This cover closes the rear of a pneumatic cylinder and is the piston's stop when the rod comes in. Take the ledge in the body that it rests on as zero, with distances running outward. Its seat is 82 mm in diameter and the bore inside the ledge is 80 mm. A 2.5 mm circlip begins at 6 mm, with lugs that reach in to 68.5 mm diameter, and the mounting face at 11.5 mm must stay clear.

The piston lands with a rubber ring of 70 mm outside diameter. A 41 mm hub stands 1 mm ahead of that rubber, which may be squeezed by 1.8 mm. The cover must hold 15 bar without leaking and take a 10 kN landing, from -20 to 70 °C. We need 3,000 a year.

A round plate with a sealing groove is lathe work, so I turn it from 6061-T6 bar and anodise it. The flange is 5.8 mm thick, which leaves 0.2 mm of play under the circlip. A 60 mm boss passes inside the circlip's lugs, stiffens the middle and stops 0.8 mm below the mounting face.

Even if the plate were 5.8 mm thick all over, 15 bar would bend it to 1.25 × 1.5 × 41² / 5.8² = 94 MPa, well under the alloy's yield. The landing load gives much the same.

A recess 42 mm across and 2.8 mm deep takes the piston's hub: 1 mm of hub and 1.8 mm of squeeze. The rim is 81.92 mm, with a groove 1.55 mm deep from the seat and 2.7 mm wide for a 2 mm O-ring, squeezed 22%. The inner edge is bevelled to clear the corner of the seat.

The model, in CadQuery:

```python
"""Long rear cover."""

import cadquery as cq

REAR_STEP = 11.5  # rear face to the start of the bore
SEAT_LEDGE = 1  # the covers stop on this ledge at each end of the bore
EDGE = 0.3  # broken edges
REAR_LIP = 3  # rear face to the circlip
REAR_COVER_SUNK = 0.8  # the cover's boss stays clear of the mounting face
CLIP_THICKNESS = 2.5
CLIP_PLAY = 0.2  # of a cover under its circlip
COVER_PLAY = 0.08  # the least, on the diameter
COVER_LEAD = (0.15, 0.5)  # on a cover's inner edge; it clears the corner of the seat: radial, axial
GLAND_DEPTH = 1.55
GLAND_WIDTH = 2.7
GLAND_Z = 1.3  # from a cover's inner face
BOSS_FILLET, BOSS_CHAMFER = 1.2, 0.6
HUB_WALL = 3.5  # of the front cover's hub round the bush
HUB_GAP = 0.5  # round a hub in the recess that it enters
BUMPER_THICKNESS = 3
BUMPER_TRAVEL = 1.8  # at either end of the stroke, before metal would meet metal
REAR_HUB_HEIGHT = BUMPER_THICKNESS + 1
REAR_FLANGE = REAR_STEP - REAR_LIP - CLIP_THICKNESS - CLIP_PLAY
REAR_BOSS_TOP = REAR_STEP - REAR_COVER_SUNK
REAR_RECESS_DEPTH = REAR_HUB_HEIGHT - BUMPER_THICKNESS + BUMPER_TRAVEL

bore = 80
# covers and rod
bush_d, rear_boss_d = 34, 60

seat = bore + 2 * SEAT_LEDGE
cover_d = seat - COVER_PLAY
gland_d = seat - 2 * GLAND_DEPTH
hub_d = bush_d + 2 * HUB_WALL
recess_d = hub_d + 2 * HUB_GAP


def rims(*places):
    """A filter for the circular edges at the given (diameter, z) places."""
    return lambda e: e.geomType() == "CIRCLE" and any(
        abs(2 * e.radius() - d) < 0.001 and abs(e.Center().z - z) < 0.001 for d, z in places
    )


def cover_section(flange, boss_d, boss_top):
    """A cover's flange with its O-ring groove, and the boss inside the circlip."""
    r, root, (lead_r, lead_z) = cover_d / 2, gland_d / 2, COVER_LEAD
    return cq.Workplane("XZ").polyline([
        (0, 0), (r - lead_r, 0), (r, lead_z), (r, GLAND_Z), (root, GLAND_Z), (root, GLAND_Z + GLAND_WIDTH), (r, GLAND_Z + GLAND_WIDTH),
        (r, flange), (boss_d / 2, flange), (boss_d / 2, boss_top), (0, boss_top),
    ]).close()


result = (
    cover_section(REAR_FLANGE, rear_boss_d, REAR_BOSS_TOP)
    .revolve(360, (0, 0, 0), (0, 1, 0))
    .edges().filter(rims((rear_boss_d, REAR_FLANGE))).fillet(BOSS_FILLET)
    .faces(">Z").edges().chamfer(BOSS_CHAMFER)
    .faces("<Z").workplane().hole(recess_d, REAR_RECESS_DEPTH)
    .edges().filter(rims((cover_d, REAR_FLANGE), (recess_d, 0))).chamfer(EDGE)
)
```
